The legs of our exercise machine need something between wood and parquet that won't slip or mark.

Each leg is an L in plan, made of two 32 mm boards. From the outer corner it runs 130 mm along the machine's side and 170 mm along its end. The outer corner is rounded to 12 mm. The legs finish 3 mm above the floor, and the transport wheels hang 4 mm clear, so the height must hold.

One corner can carry 1,760 N. Left and right corners are mirror images, and we'd like to stock one part for all four. Nothing should show from the side. That makes 1,200 a year, with no money for a mould.

Rubber grips both the wood and the floor. Ordinary black rubber can stain a parquet's lacquer where it stands for months, so the sheet must be ordered in a non-staining, non-marking grade. An L stamped from 3 mm sheet fills the gap exactly and needs no mould.

I set the edge 3 mm inside the leg all round, which keeps it out of sight. That leaves arms 26 mm wide, 164 mm long under the end board and 124 mm under the side board. The area is about 6,700 mm², so 1,760 N gives 0.26 MPa. The pad hardly squashes, and the wheels keep their clearance.

All corners have a 9 mm radius. At the outside that runs parallel to the leg's 12 mm corner, and elsewhere it leaves no sharp tip to peel.

Both faces are alike and flat. Turned over, the pad becomes its own mirror image, so one part fits all four corners. It is glued on, with no holes to collect dirt.

The model, in FreeCAD:

```python
"""Sole."""

import FreeCAD as App
import Part
from FreeCAD import Vector

BOARD_T = 32
SIDE_LEG_W, END_LEG_W, SOLE_T, SOLE_INSET, SOLE_R = 130, 138, 3, 3, 9


def sole_corners():
    """The origin is the frame's corner."""
    near, wide, side, end = SOLE_INSET, BOARD_T - SOLE_INSET, SIDE_LEG_W - SOLE_INSET, BOARD_T + END_LEG_W - SOLE_INSET
    return (near, near), (end, near), (end, wide), (wide, wide), (wide, side), (near, side)


points = [Vector(x, y, -SOLE_T / 2) for x, y in sole_corners()]
outline = Part.makePolygon(points + points[:1])
sole = Part.Face(outline).extrude(Vector(0, 0, SOLE_T))
upright_edges = [e for e in sole.Edges if e.BoundBox.ZLength > SOLE_T / 2]
result = sole.makeFillet(SOLE_R, upright_edges)
Part.show(result)
```
